Clamps one blade of a 400 A fuse on its contact, and is undone at every fuse change. All distances are from the blade's front face.

- M8 stud, standing 11.7 mm out of the blade.
- The blade has a slot 13 x 10 mm round the stud.
- The fuse's body, 54 mm in diameter, begins 24 mm from the stud's axis and stands 24 mm in front of the blade.
- Tightened to 20 Nm from the front with a key; started by hand.
- A cover closes 33 mm in front of the blade.
- At the fuse's upper end a plastic guard goes on over the nut, under the cover. Its dome is 16 mm wide inside and ends 29.4 mm in front of the blade.
- The fitter should have no separate washer to drop into a switchboard.
- 24,000 a year.

One loose piece instead of nut and washer: I give the nut its own flange, 20 mm across, to bridge the slot. At 20 Nm the force is 20 / (0.2 x 0.008) = 12.5 kN. The flange bears on about 206 mm² round the slot, so the copper sees 61 MPa.

The nut is 29 mm long and 13 mm in diameter. It ends 5 mm in front of the fuse's body, where fingers can start it and a key goes in straight, and still 4 mm behind the cover. The guard's dome is closer: it takes the 13 mm in its 16, but leaves only 29.4 - 29 = 0.4 mm in front of the nut, so the nut can't be made longer. The thread is 15 mm deep, enough for the stud's 11.7. A 6 mm hexagon socket in the closed end takes the key, with 3 mm of solid steel between it and the drilled hole.

At this number it is cold-headed with flange and socket, then drilled, tapped and hardened to 32 HRC, since it is tightened again and again. It is zinc-plated.

The model, in CadQuery:

```python
"""Fuse nut. Flanged cap nut M8 with a key socket: the one loose piece at each end of a fuse."""

from math import cos, radians, tan
import cadquery as cq

NUT_D, NUT_L, NUT_FLANGE, NUT_FLANGE_T, NUT_THREAD, NUT_CORE, NUT_DRILL, NUT_KEY = 13, 29, 20, 3, 15, 6.8, 20, 6
NUT_OUTSIDE = ((NUT_FLANGE / 2, 0), (NUT_FLANGE / 2, NUT_FLANGE_T - 1), (NUT_D / 2, NUT_FLANGE_T + 1), (NUT_D / 2, NUT_L - 0.8), (NUT_D / 2 - 0.8, NUT_L), (0, NUT_L))


def key_socket(body, z, across, depth):
    hexagon = cq.Workplane("XY", origin=(0, 0, z)).polygon(6, across / cos(radians(30)))
    return body.cut(hexagon.extrude(-depth))


core = NUT_CORE / 2
nut = (
    cq.Workplane("XZ")
    .polyline([(4, 0), *NUT_OUTSIDE, (0, NUT_DRILL), (core, NUT_DRILL - core / tan(radians(59))), (core, NUT_THREAD), (4, NUT_THREAD)])
    .close()
    .revolve(360, (0, 0), (0, 1))
)
nut = key_socket(nut, NUT_L, NUT_KEY, NUT_KEY)

result = nut
```
